- Joins the cab, drives, electronics and underfloor of a small indoor four-wheeled car; 5 a year.
- Datum: midway between the axles, x left, y rearward, mm. The axles are at y ±78.
- Below, four drive brackets with M3 nuts at x ±48 and ±61.5, y ±63 and ±93.
- Below, M3 posts at (±43, ±108), and M3 board spacers at (±52, -46) and (±52, -12).
- Below, a self-adhesive cable clip, 22 x 6, centred at (0, 53); it needs solid plate over its whole back.
- Above, a flat-bottomed cab tray, 162 x 200, centred at y -20. It must lie flat, and is held by M3 screws from below at (±19, -107.5) and (±63, 46).
- Stop button at (0, 101): 16 mm neck with flats 15 apart; it must not turn.
- Wheels leave x within ±83.
- Worst load: 129 N down at y -20, carried by the brackets.
- Every gram counts; urine may drip on it.

Everything meets this part in one plane, so it is a flat plate: 5052 aluminium, laser-cut and anodised black against urine.

The cab tray must lie flat, so the 24 screws for brackets, posts and spacers are countersunk from above. An M3 countersink is 1.7 mm deep. A 3 mm plate keeps 1.3 mm of straight hole under it; a 2 mm plate would keep 0.3.

The outline is 144 x 228, which reaches past the posts and carries the stop button behind the cab. That button's hole has two flats, so it cannot turn.

Eight windows take out about 130 g, half the plate. Between the brackets, the weakest place is beside the 114 mm window, where two 15 mm rails remain. There the rear wheels' 48 N acts 70 mm away: 3,360 N mm over 45 mm³ is 75 MPa, against a yield near 190. The window corners have 6 mm radii.

CAD program (build123d, mm):

```python
"""Chassis plate, about the brief's datum, with its underside on z = 0.

Axles, posts, stop button, controller and cab screws are entered from the cab's middle, 20 mm further forward; chassis_y shifts them.
"""

from build123d import *

m3_clear = 3.4
m3_sink = 6.8
front_axle, rear_axle = -58, 98
chassis_y = (front_axle + rear_axle) / 2
wheelbase = rear_axle - front_axle
motor_face = 70
chassis_w = 144
chassis_len = 228
chassis_t = 3
chassis_windows = [(0, -77, 82, 50), (0, -25, 90, 42), (0, 26, 114, 48), (0, 68, 82, 24),
                   *((x, y, 18, 14) for x in (-56, 56) for y in (-wheelbase / 2, wheelbase / 2))]  # x, y, width, length
bracket_holes = [(x, z) for x in (-15, 15) for z in (-8.5, -22)]
post_places = [(x, chassis_y + y) for y in (-108, 108) for x in (-43, 43)]
stop_y = 121
stop_d = 16
stop_flats = 15
controller_y = -9
controller_holes = [(x, y) for x in (-52, 52) for y in (-17, 17)]
deck_screws = [(-19, -87.5), (19, -87.5), (-63, 66), (63, 66)]


def chassis_sunk_holes():
    """Countersunk holes for brackets, posts and spacers, from the middle of the chassis plate."""
    return ([(side * (motor_face + z), end * wheelbase / 2 + x) for end in (-1, 1) for side in (1, -1) for x, z in bracket_holes]
            + [(x, y - chassis_y) for x, y in post_places]
            + [(x, y + controller_y - chassis_y) for x, y in controller_holes])


def flatted(d, flats):
    """A round with two flats, which keep a panel-mounted part from turning."""
    with BuildSketch() as outline:
        Circle(d / 2)
        Rectangle(flats, 2 * d, mode=Mode.INTERSECT)
    return outline.sketch


with BuildPart() as plate:
    with BuildSketch():
        RectangleRounded(chassis_w, chassis_len, 8)
        for x, y, width, length in chassis_windows:
            with Locations((x, y)):
                RectangleRounded(width, length, 6, mode=Mode.SUBTRACT)
        with Locations(*[(x, y - chassis_y) for x, y in deck_screws]):
            Circle(m3_clear / 2, mode=Mode.SUBTRACT)
        with Locations((0, stop_y - chassis_y)):
            add(flatted(stop_d + 0.3, stop_flats + 0.3), mode=Mode.SUBTRACT)
    extrude(amount=chassis_t)
    with Locations(*[(x, y, chassis_t) for x, y in chassis_sunk_holes()]):
        CounterSinkHole(m3_clear / 2, m3_sink / 2, counter_sink_angle=90)

result = plate.part
```
